Behind the moving yoke of a cold head, this plate keeps a valve bearing in its seat. The floor of a round chamber, 86 mm across, is the datum; the bearing lies flush with it, its fixed outer ring spanning 44 to 62 mm diameter, and pushes outwards with up to 1.2 kN while everything inside 44 mm turns. The yoke sweeps across most of the chamber 3.5 mm above the floor. Two guide shoes stand on the plate, each held by an M4 screw into the floor at 37 mm from the centre, on opposite sides. It runs in dry helium, 400 a year.

The plate has to fit under a yoke that passes 3.5 mm above the floor. I make it 3 mm thick, which leaves 0.5 mm. At this thickness a laser-cut blank of 304L does the job, with the holes finished afterwards and the edges tumbled.

Its 54 mm hole overlaps the bearing's outer ring by 4 mm all round and stays 5 mm clear of the parts that turn. The outside is 84 mm, an easy drop into the 86 mm chamber.

Four M3 screws on 72 mm hold it, between the bearing seat and the chamber wall. Each takes 300 N of the thrust. They are countersunk because the yoke passes over them and a raised head would strike it. Two 4.5 mm holes, 74 mm apart, let the shoes' M4 screws through to the floor.

CAD program (build123d, mm):

```python
"""Guide plate. Holds the valve's bearing in against its thrust, and carries the shoes."""

from math import cos, radians, sin
from build123d import *

GUIDE_D, GUIDE_BORE, GUIDE_T, GUIDE_PCD = 84, 54, 3, 72
SHOE_PCD = 74
CLEAR = {3: 3.4, 4: 4.5, 5: 5.5, 6: 6.6}
UP = Align.CENTER, Align.CENTER, Align.MIN


def circle_of(d, count, start=0):
    return [(d / 2 * cos(a), d / 2 * sin(a)) for a in (radians(start + 360 * i / count) for i in range(count))]


GUIDE_HOLES = circle_of(GUIDE_PCD, 4, 45)
SHOE_HOLES = circle_of(SHOE_PCD, 2)


def disc(d, z0, z1, mode=Mode.ADD):
    with Locations((0, 0, z0)):
        Cylinder(d / 2, z1 - z0, align=UP, mode=mode)


def bore(d, z0, z1):
    disc(d, z0, z1, Mode.SUBTRACT)


def taper(d0, d1, z0, z1, mode=Mode.SUBTRACT):
    with Locations((0, 0, z0)):
        Cone(d0 / 2, d1 / 2, z1 - z0, align=UP, mode=mode)


def countersunk(d, thick):
    bore(CLEAR[d], 0, thick)
    taper(d, 2.24 * d, thick - 0.62 * d, thick)


with BuildPart() as p:
    disc(GUIDE_D, 0, GUIDE_T)
    Hole(GUIDE_BORE / 2)
    with Locations(GUIDE_HOLES):
        countersunk(3, GUIDE_T)
    with Locations(SHOE_HOLES):
        Hole(CLEAR[4] / 2)

result = p.part
```
